Inside a toy robot, a soft lithium cell stands between two motors and must be kept from being crushed or pierced when the toy falls 850 mm. Please design its holder; 100,000 a year.

All in mm from the torso's seam plane and centreline, and up from the ground that the robot stands on. The cell is 9 across, 20 deep and 30 high, centred 2.5 behind the seam at height 54.5. It is wrapped on both faces and underneath in 1.5 foam, which takes up swelling. Its two leads leave at the top with a 5.9 x 4.5 plug.

Ribs at height 63 stand 7.6 either side of the centreline. The speaker's ring, between heights 40.7 and 66.3, begins 14.3 behind the seam. A stop on the front shell, from the torso's floor up to height 40, lies 9.4 ahead. The torso's floor is at about 37.5. The charging board's front face is 14.2 behind the seam, with two 2.3 mm screws at (±12.5, 69.8) that can hold one more layer.

The space gives 15.2 mm between the ribs and 23.7 mm from stop to speaker ring. I make a box 14.6 mm wide and 23.5 mm deep, open at the bottom, where the torso's floor shuts it.

The pocket is 11.6 x 20.6 mm at the roof and widens slightly downward. The wrapped cell slides in from below, and its foam is nipped at the top. A 6.6 x 5.2 mm window in the roof lets the plug through. Walls are 1 to 1.5 mm of ABS, enough to keep the motors off an 11 g cell.

Two ears, 1.2 mm thick, sit under the charging board's screws, so the box needs no fasteners of its own. They hold only the top; the front stop and the speaker ring catch the foot with 0.1 mm each. The pocket runs across the direction of draw, so one slide forms it together with the window.

The part in FreeCAD (millimetres):

```python
"""Cell box. x runs across, y up from the ground, and z backward from the torso's seam plane."""

import math
import FreeCAD as App
import Part
from FreeCAD import Vector

RIB_DRAFT = 0.7  # the ears
FIT_DRAFT = 0.55  # the box and its pocket
SHUT = 3  # openings, where steel shuts on steel
CLEAR_D = 2.5
BOARD_T = 1.6
CHARGE_FACE = 15.8
CHARGE_SCREWS = [(-12.5, 69.8), (12.5, 69.8)]
CELL_Y = 2.5
BOX_POCKET, BOX_WINDOW, BOX_W, BOX_WALL = (11.6, 20.6), (6.6, 5.2), 14.6, 1.2
BOX_FRONT, BOX_BACK, BOX_RIM, BOX_ROOF = -9.3, CHARGE_FACE - BOARD_T, 38.3, 70.4


def tan(degrees):
    return math.tan(math.radians(degrees))


def oblong(x, y, length, width, r):
    return x, y, length, width, r


def outline(corners, z=0.0, inset=0.0):
    """A wire around an oblong with rounded corners, drawn in by inset."""
    x, y, length, width, r = corners
    dx, dy = length / 2 - r, width / 2 - r
    r -= inset
    turns = []
    for a, b, start in ((-1, -1, 180), (1, -1, 270), (1, 1, 0), (-1, 1, 90)):
        center = Vector(x + a * dx, y + b * dy, z)
        angles = [math.radians(start + step) for step in (0, 45, 90)]
        turns.append([center + Vector(r * math.cos(t), r * math.sin(t), 0) for t in angles])
    edges = []
    for (a, m, b), (c, _, _) in zip(turns, turns[1:] + turns[:1]):
        edges.append(Part.Arc(a, m, b).toShape())
        edges.append(Part.LineSegment(b, c).toShape())
    return Part.Wire(edges)


def drafted(corners, z0, z1, draft=RIB_DRAFT, level=None):
    """A prism from z0 to z1 that narrows toward z1; it has its drawn size at level (z0 if left out)."""
    level = z0 if level is None else level
    lean = tan(draft) * math.copysign(1, z1 - z0)
    return Part.makeLoft([outline(corners, z, lean * (z - level)) for z in (z0, z1)], True, True)


def cell_pocket(start=BOX_RIM - 1):
    """The pocket, open downward, and the window in its roof that the cell's plug passes through."""
    upward = App.Placement(Vector(0, 0, CELL_Y), App.Rotation(Vector(1, 0, 0), -90)).toMatrix()
    top = BOX_ROOF + BOX_WALL
    return [drafted(oblong(0, 0, *BOX_POCKET, 0.8), start, BOX_ROOF, FIT_DRAFT, level=BOX_ROOF).transformed(upward),
            drafted(oblong(0, 0, *BOX_WINDOW, 1), BOX_ROOF - 1, top + 0.3, SHUT, level=top).transformed(upward)]


def make_cell_box():
    """It hangs on the charge board's screws, between the speaker's ring and a stop in the front; the torso's floor shuts it."""
    top = BOX_ROOF + BOX_WALL
    box = drafted(oblong(0, (BOX_RIM + top) / 2, BOX_W, top - BOX_RIM, 0.4), BOX_BACK, BOX_FRONT, FIT_DRAFT)
    ears = [drafted(oblong(x * 0.84, z - 0.4, 9.6, 6, 1.2), BOX_BACK, BOX_BACK - BOX_WALL) for x, z in CHARGE_SCREWS]
    holes = [Part.makeCylinder(CLEAR_D / 2, 3, Vector(x, z, BOX_BACK - 2)) for x, z in CHARGE_SCREWS]
    body = box.multiFuse(ears).removeSplitter()
    return body.cut(cell_pocket() + holes).removeSplitter()


result = make_cell_box()
Part.show(result)
```
